Six flanged sockets sit in a row on the 2 mm rear panel of a splash-proof robot, and something behind the panel has to take their screws. Measured from the middle of the row, the sockets are at ±19, ±57 and ±95 mm; each has a 23.4 mm body that passes through the panel and four M3 × 10 screws on a 24 mm square. Flange, gasket and panel use up 5.8 mm of each screw, and a chain's eyelet takes 0.5 mm more on one screw in four. There is free room for 120 mm to either side of the middle, 24 mm below the row's centre line and 35 mm above it. The screws must keep a gasket squeezed while users twist caps on and off. 60 robots are built a year.

Twenty-four loose nuts behind a closed panel would be slow to fit and easy to drop, so one plate takes all the screws. It also backs the thin panel between the sockets, which helps the gaskets to stay evenly pressed.

The screws reach 3.7 to 4.2 mm past the panel. A 4 mm plate uses nearly all of that: at a pitch of 0.5 mm it gives about seven turns of thread. I choose 6061-T6, which taps cleanly.

The plate is 225 × 35 mm, which leaves 5.5 mm from the screw centres to the long edges. The 24 mm body holes leave about 3.5 mm of metal to each screw hole. A laser cuts the outline and the body holes, and the 24 small holes are then drilled and tapped M3. There are no bends, and both faces are alike, so it can't be fitted back to front.

The part in CadQuery (millimetres):

```python
"""Port nut plate."""

import cadquery as cq

PORTS = 6
PORT_PITCH = 38
BUTTON_X = -112.5
PORT_X = [BUTTON_X + PORT_PITCH * (k + 1) for k in range(PORTS)]
PORT_SCREWS = 24
PORT_HOLE = 24
NUT_PLATE_T, NUT_PLATE_H = 4, 35

plate = (
    cq.Workplane("XY")
    .box(PORT_X[-1] - PORT_X[0] + NUT_PLATE_H, NUT_PLATE_H, NUT_PLATE_T, centered=(True, True, False))
    .edges("|Z")
    .fillet(3)
    .faces(">Z")
    .workplane()
    .rarray(PORT_PITCH, PORT_PITCH, PORTS, 1)
    .hole(PORT_HOLE)
    .faces(">Z")
    .workplane()
    .rarray(PORT_PITCH, PORT_PITCH, PORTS, 1)
    .rect(PORT_SCREWS, PORT_SCREWS, forConstruction=True)
    .vertices()
    .hole(3)  # M3
)

result = plate
```
